We need the nut that raises and lowers a mower's cutting unit. It runs on an upright, stationary-height M10 × 1.5 stainless screw that a small motor turns, and carries the unit's plastic arm over 70 mm of travel.

Take the arm's top face, on the screw's axis, as datum. The arm is 3.5 mm thick there and has a 14.2 mm hole. Two 2.9 mm thread-forming screws go down into it, 12 mm to each side of the axis. At the lowest setting a fixed frame lies 10.5 mm below the datum; at the highest, another lies 7 mm above it. The motor stands upright beside the screw, its side 17.5 mm from the axis, and the nut travels past it.

The nut goes on last, from above, after the arm has been lowered over the screw. Normal force is up to 120 N, and 240 N when the drive runs onto a stop. It works in a dry room with little grease. We build 15,000 mowers a year, with one nut in each.

Brass on a stainless screw runs well with little grease, and C360 turns and taps cleanly from bar. The two screw holes are then drilled in a jig.

The thread runs through the whole 12 mm, or eight turns. At 240 N its flanks carry 240/(8 × 23 mm²) = 1.3 MPa, so wear should be slow.

Because the nut comes from above, its flange lies on top of the arm: 31 mm across and 3 mm thick, enough to seat both screw heads and still pass the motor with 2 mm to spare. The price is that the screws hold the arm up, with 120 N on each at the upper stop.

A 14 mm shank fills the arm's hole with 0.1 mm to spare all round, and centres the nut. It reaches 9 mm down, which leaves 1.5 mm above the frame at the lowest setting.

The model, in FreeCAD:

```python
"""Lift nut. M10 through; its flange is screwed to the cutting unit's arm."""

import FreeCAD as App
import Part
from FreeCAD import Vector

SMALL = (2.9, 2.32, 3.3, 5.8)


def turned(*profile):
    """A profile of (radius, z) revolved about z."""
    points = [Vector(r, 0, z) for r, z in profile]
    face = Part.Face(Part.makePolygon(points + points[:1]))
    return face.revolve(Vector(0, 0, 0), Vector(0, 0, 1), 360)


NUT_SCREWS = (-12, 12)
NUT_OUTLINE = ((6.5, -9), (7, -8.5), (7, 0), (15.5, 0), (15.5, 3))

bottom, top = NUT_OUTLINE[0][1], NUT_OUTLINE[-1][1]
part = turned((0, bottom), *NUT_OUTLINE, (0, top))

height = top - bottom + 2
holes = [Part.makeCylinder(5, height, Vector(0, 0, bottom - 1))]
for y in NUT_SCREWS:
    holes.append(Part.makeCylinder(SMALL[2] / 2, height, Vector(0, y, bottom - 1)))

result = part.cut(holes)
Part.show(result)
```
